- Front half of a toy robot's rigid left arm; a rear half closes it at the seam.
- Datum: shoulder axis and the robot's middle plane; sizes are out and down.
- Bearings: 12.3 mm bores, 29.1 and 39.6 mm out.
- A springy clip, 3.3 mm wide, drives the arm at 23.2 to 26.5 mm out and must slip at 80 mN m.
- The arm must stop a quarter turn each way, on body ribs 2.1 mm above the axis, 29 to 41 mm out.
- Two 0.8 mm wires pass from the body to a 5 mm LED in the hand.
- Hand: a clear dome, 29.4 mm across, with a flange 32 mm across, 1.3 mm thick, with flats 30.6 mm apart; centred 71.4 mm out, 48 mm down, tilted 7°.
- A trim ring of 35.2 mm bore sits 48.8 mm out, leaning 16°.
- Rear half's screw posts end 6.5 mm ahead of the seam (50.8 out, 6.5 up) and 2.5 mm ahead (66.8 out, 24.5 down). Each has a socket in its end, 5 mm across and 1 mm deep, and a 2.3 × 8 mm tapping screw that reaches 5.5 mm past the end.
- 90 N pull on the hand; 200,000 a year.

A pull of 90 N outward and up on the hand, 63 mm from the outer bearing, is the worst load. The journal is 12 mm outside with a 7 mm bore for the wires, so the closed arm sees 90 × 63 / 150 = 38 MPa. That is near the limit of ABS and has to be tested, but the bearings allow no thicker journal.

The flat wall that joins the journal to the shoulder's rim, 15 mm from the axis, takes 90 × 61 = 5,500 N mm. At 1.3 mm, like the other walls, it would see 1.7 × 5,500 / (15 × 1.3²) = 370 MPa as a plate with a couple on its hub, about nine times what ABS bears, and the arm would tear off there. So this wall is 5 mm thick, grown into the shoulder, with the 7 mm bore carried through it. The shoulder's 1.3 mm skin can't clamp so thick a wall, which raises the factor from 1.7 to 2.1: 2.1 × 5,500 / (15 × 5²) = 31 MPa. The wall will cool slowly and may leave sink marks on the shoulder, which the first mouldings have to show. It ends 1.3 mm short of the rear half's upper post. The sum counts on the same wall in the rear half, 41 to 46 mm out, which is asked of that half's designer.

Splitting the arm along its length lets lamp, wires and dome be laid in before it is closed, and leaves walls, elsewhere 1.3 mm thick, that mould without loose cores. A 17 mm flange behind the inner bearing keeps the arm in the body. Between it and a 14.5 mm lip sits the clip. Notches 0.4 mm deep, on the seam, hold its noses until the arm is forced.

A lug reaches 8 mm below the axis and meets the body's ribs after a quarter turn. In the cuff a groove with a flat grips the dome's flange and keeps it from turning. Two bosses take the screws, and their tips enter the rear posts to line up the halves.

The part in CadQuery (millimetres):

```python
"""Left arm front."""

import math
import cadquery as cq

LIMB_WALL = 1.3
DRAFT, RIB_DRAFT = 1, 0.55
PILOT = 1.85
BOSS_D = 4.8
SPIGOT, PILOT_DEPTH = 1, 7.5
SHOULDER_X = 41
END_WALL = 5  # the shoulder's flat wall, which carries the journal
SHOULDER = ((40.6, 0.5, 0, 14.8), (41.5, 0.7, 0.5, 16.3), (43, 0.7, 3.5, 16.9), (46, 0.6, 10.5, 17.4), (48.8, 0, 16, 17.5), (51.7, -0.8, 20, 17.5), (54.6, -1.9, 24.5, 17.1),
            (56, -2.7, 27, 16.1), (57, -3.2, 28, 13.5), (57.8, -3.6, 28, 8), (58.1, -3.8, 28, 2))
SHOULDER_LEANS = (-30, -20, -10, 0, 0, 0, 12, 40, 70, 68, 50)  # of the skin at each circle
UPPER_ARM_AT, UPPER_ARM_TILT = (52.2, -7), 46
UPPER_ARM = ((0, 10.5), (4, 10), (5.6, 9), (6.2, 8), (16.5, 8))  # along, radius
FOREARM = ((62.4, -17.7, 46, 8.7), (64.7, -20.9, 57, 10.3), (67, -24.4, 68, 11.8), (68.7, -28.2, 77, 13.3), (69.7, -32.1, 82, 14.2), (70.2, -36.1, 83.5, 14.6), (70.5, -40.1, 83.5, 14.8),
           (70.9, -44, 83, 15))
FOREARM_BAND, BAND_RISE = slice(2, 5), 0.45
ELBOW_RING = 1.3
CUFF_AT, CUFF_TILT = (71.4, -48), 7
CUFF = ((0, 0), (14, 0), (16.6, 0.2), (17.3, 1), (17.5, 3.2), (18.4, 3.7), (18.4, 4.6), (15.8, 6.4), (14, 8), (0, 8))  # radius, height
DOME_D = 29.4
DOME_FLANGE = 32
DOME_FLANGE_T = 1.3
CUFF_LIP = 1.3
DOME_FLATS = 30.6  # across two flats of the flange, which key it in the cuff
ARM_BUTTON_AT, ARM_BUTTON_D = (69.3, -33.5), 11.5
JOURNAL_D, JOURNAL_BORE, JOURNAL_X, LIP_D, LIP_T, FLANGE_D, FLANGE_X, FLANGE_T = 12, 7, 21.9, 14.5, 1.2, 17, 26.6, 1.6
NOTCH = 0.4
NOTCH_SLOPE = 40
LUG_X = 34.1
LUG = (6, 2, 8)
ARM_SCREWS = (((50.8, 6.5), -6.5), ((66.8, -24.5), -2.5))  # place, and y of the joint
LAMP_UP = 8.5


def tan(degrees):
    return math.tan(math.radians(degrees))


def polar(length, degrees, centre=(0, 0)):
    return centre[0] + length * math.cos(math.radians(degrees)), centre[1] + length * math.sin(math.radians(degrees))


def prism(at, w, h, start, end, draft=DRAFT, turn=0):
    """A rectangle at (x, z), extruded from y = start down to end; it narrows by the draft, or widens if that is negative."""
    length = start - end
    inset = length * tan(draft)
    return (
        cq.Workplane("XZ", origin=(at[0], start, at[1]))
        .transformed(rotate=(0, 0, turn))
        .rect(w, h)
        .workplane(offset=length)
        .rect(w - 2 * inset, h - 2 * inset)
        .loft(ruled=True)
    )


def peg(at, d, start, end, draft=DRAFT):
    """A round post or hole at (x, z), d across at y = start, running down to end."""
    length = start - end
    return cq.Workplane(obj=cq.Solid.makeCone(d / 2, d / 2 - length * tan(draft), length, cq.Vector(at[0], start, at[1]), cq.Vector(0, -1, 0)))


def disc(d, x0, x1):
    """A cylinder on the journal's axis."""
    return cq.Workplane("YZ", origin=(x0, 0, 0)).circle(d / 2).extrude(x1 - x0)


def turned(profile, plane):
    """A profile of (radius, height) or (radius, height, corner radius), revolved about the plane's normal."""
    corners = [cq.Vector(p[0], p[1]) for p in profile]
    path = cq.Workplane("XZ").moveTo(*profile[0][:2])
    for k in range(1, len(corners)):
        corner = corners[k]
        if len(profile[k]) < 3:
            path = path.lineTo(corner.x, corner.y)
            continue
        r = profile[k][2]
        a, b = (corner - corners[k - 1]).normalized(), (corners[(k + 1) % len(corners)] - corner).normalized()
        turn = a.getAngle(b)
        reach, bulge = r * math.tan(turn / 2), r * (1 / math.cos(turn / 2) - 1)
        start, middle, end = corner - a * reach, corner + (b - a).normalized() * bulge, corner + b * reach
        path = path.lineTo(start.x, start.y).threePointArc((middle.x, middle.y), (end.x, end.y))
    solid = path.close().revolve(360, (0, 0, 0), (0, 1, 0)).val()
    return cq.Workplane(obj=solid.moved(cq.Location(plane)))


def even(rows, count=24):
    """Rows at even steps, on curves that pass through the given ones and never overshoot them."""
    steps = [math.hypot(b[0] - a[0], max(abs(v - u) for u, v in zip(a[1:], b[1:]))) for a, b in zip(rows, rows[1:])]
    rates = [[(v - u) / h for u, v in zip(a, b)] for a, b, h in zip(rows, rows[1:], steps)]
    slopes = [rates[0], *([2 * p * q / (p + q) if p * q > 0 else 0 for p, q in zip(a, b)] for a, b in zip(rates, rates[1:])), rates[-1]]
    out = []
    for i in range(count):
        s, k = i * sum(steps) / (count - 1), 0
        while k < len(steps) - 1 and s > steps[k]:
            s, k = s - steps[k], k + 1
        t, h = s / steps[k], steps[k]
        out.append([(1 + 2 * t) * (1 - t) ** 2 * a + t * (1 - t) ** 2 * h * p + t * t * (3 - 2 * t) * b + t * t * (t - 1) * h * q for a, b, p, q in zip(rows[k], rows[k + 1], slopes[k], slopes[k + 1])])
    return out


def tilted(at, tilt):
    """A plane at (x, z) whose normal points outward, and down by tilt."""
    return cq.Plane(origin=(at[0], 0, at[1]), xDir=(0, 1, 0), normal=(math.cos(math.radians(tilt)), 0, -math.sin(math.radians(tilt))))


def fan(rows, by=0):
    """A limb through tilted circles."""
    circles = [cq.Workplane(tilted((x, z), tilt)).circle(r + by).val() for x, z, tilt, r in rows]
    return cq.Workplane(obj=cq.Solid.makeLoft(circles))


def screw_boss(at, joint, inside):
    """The short post that a screw cuts into, cored down to the wall; its tip is a spigot past the joint."""
    core = peg(at, PILOT + 0.1, joint + SPIGOT + 0.1, joint - PILOT_DEPTH, 0.8)
    return peg(at, BOSS_D, joint + SPIGOT, -40, -DRAFT).cut(core).intersect(inside)


CUFF_PLANE = tilted(CUFF_AT, -90 - CUFF_TILT)


def roofed(x0, x1, reach=25):
    """A disc's room between x0 and x1, thinner away from the seam, for draft."""
    lean = reach * tan(RIB_DRAFT)
    points = [(x0, 0), (x0 + lean, -reach), (x1 - lean, -reach), (x1, 0), (x1 - lean, reach), (x0 + lean, reach)]
    return cq.Workplane("XY", origin=(0, 0, -30)).polyline(points).close().extrude(60)


def arm_room(wall):
    """The hollow of the arm, from the journal to the cuff."""
    shoulder = [(*polar(-wall * math.sin(math.radians(lean)), -tilt, (x, z)), tilt, r - wall * math.cos(math.radians(lean))) for (x, z, tilt, r), lean in zip(SHOULDER, SHOULDER_LEANS)]
    dome_r = DOME_D / 2 + 0.15 + LIMB_WALL - wall
    return (
        fan(even(shoulder, 18))
        .intersect(roofed(SHOULDER_X + END_WALL, 80))
        .union(turned([(0, -1), (8 - wall, -1), (8 - wall, 18), (0, 18)], tilted(UPPER_ARM_AT, UPPER_ARM_TILT)))  # starts clear of the end wall
        .union(fan(FOREARM, -wall))
        .union(turned([(0, -3), (dome_r, -3), (dome_r, 5.2 - wall / 2), (9, 6 - wall / 2), (0, 6 - wall / 2)], CUFF_PLANE))
        .union(disc(JOURNAL_BORE + 2 * (LIMB_WALL - wall), JOURNAL_X - 2, SHOULDER_X + END_WALL + 1))
    )


def arm_shell():
    x, z, tilt, r = FOREARM[0]
    elbow = [(r - 1.5, -ELBOW_RING - 0.1), (r + 1.6, -ELBOW_RING, 1.1), (r + 1.6, ELBOW_RING, 1.1), (r - 1.5, ELBOW_RING + 0.1)]
    arm = (
        fan(even(SHOULDER, 22))
        .intersect(roofed(SHOULDER_X, 80))
        .union(turned([(0, 0), *((r, s) for s, r in UPPER_ARM), (0, UPPER_ARM[-1][0])], tilted(UPPER_ARM_AT, UPPER_ARM_TILT)))
        .union(fan(FOREARM))
        .union(turned(elbow, tilted((x, z), tilt)))
        .union(fan(FOREARM[FOREARM_BAND], BAND_RISE))
        .union(turned(CUFF, CUFF_PLANE))
    )
    # hollow journal with its flange, the lip that keeps the clip, and the stop lug
    arm = arm.union(disc(JOURNAL_D, JOURNAL_X + 0.5, SHOULDER_X + 1))
    for d, x, thick in ((FLANGE_D, FLANGE_X, FLANGE_T), (LIP_D, JOURNAL_X, LIP_T)):
        arm = arm.union(disc(d, x - 1, x + 3).intersect(roofed(x, x + thick)))
    arm = arm.union(prism((LUG_X, 2 - LUG[2]), LUG[0], 4, 0, -LUG[1]))
    # two V notches in the journal, on its seam, for the clip's noses
    r, run = JOURNAL_D / 2, 1 / tan(NOTCH_SLOPE)
    for way in (1, -1):
        notch = [(0, way * (r - NOTCH)), (run, way * (r - NOTCH + 1)), (-run, way * (r - NOTCH + 1))]
        arm = arm.cut(cq.Workplane("YZ", origin=(JOURNAL_X + LIP_T, 0, 0)).polyline(notch).close().extrude(FLANGE_X - JOURNAL_X - LIP_T))
    arm = arm.cut(arm_room(LIMB_WALL))
    r, top = DOME_FLANGE / 2 + 0.15, CUFF_LIP + DOME_FLANGE_T + 0.1
    groove = turned([(0, CUFF_LIP - 0.5), (r, CUFF_LIP), (r, top), (0, top + 0.5)], CUFF_PLANE)
    flat = DOME_FLATS / 2 + 0.1
    arm = arm.cut(groove.intersect(cq.Workplane("XY").box(100, 20 + flat, 70, centered=False).translate((0, -flat, -70))))
    return arm.intersect(cq.Workplane("XY").box(100, 40, 110, centered=False).translate((0, -40, -70)))


inside = arm_room(LIMB_WALL / 2)
lamp = CUFF_PLANE.toWorldCoords((0, 0, LAMP_UP + 0.5))
half = arm_shell()

button = [(0, 0), (ARM_BUTTON_D / 2 + 0.1, 0), (ARM_BUTTON_D / 2, 3.8, 0.4), (5, 3.8), (4.9, 4.4, 0.3), (4.1, 4.4), (4, 5.2, 0.5), (2.9, 5.2), (2.7, 4.6), (0, 4.6)]
button_plane = cq.Plane(origin=(ARM_BUTTON_AT[0], -11, ARM_BUTTON_AT[1]), xDir=(-1, 0, 0), normal=(0, -1, 0))
half = half.union(turned(button, button_plane).cut(inside))
for turn in (45, -45):
    half = half.union(prism(ARM_BUTTON_AT, 5.8, 0.9, -15, -16, 2, turn))

# screw posts and the lamp's seat
for at, joint in ARM_SCREWS:
    half = half.union(screw_boss(at, joint, inside))
half = half.union(prism((lamp.x, lamp.z), 8.4, 3, 0, -20, -RIB_DRAFT, CUFF_TILT).intersect(inside))
lamp_plane = cq.Workplane(CUFF_PLANE).workplane(offset=LAMP_UP).plane
half = half.cut(turned([(0, -3), (2.55, -3), (2.55, -0.05), (3, -0.05), (3, 1.05), (2, 1.05), (2, 3), (0, 3)], lamp_plane))

result = half
```
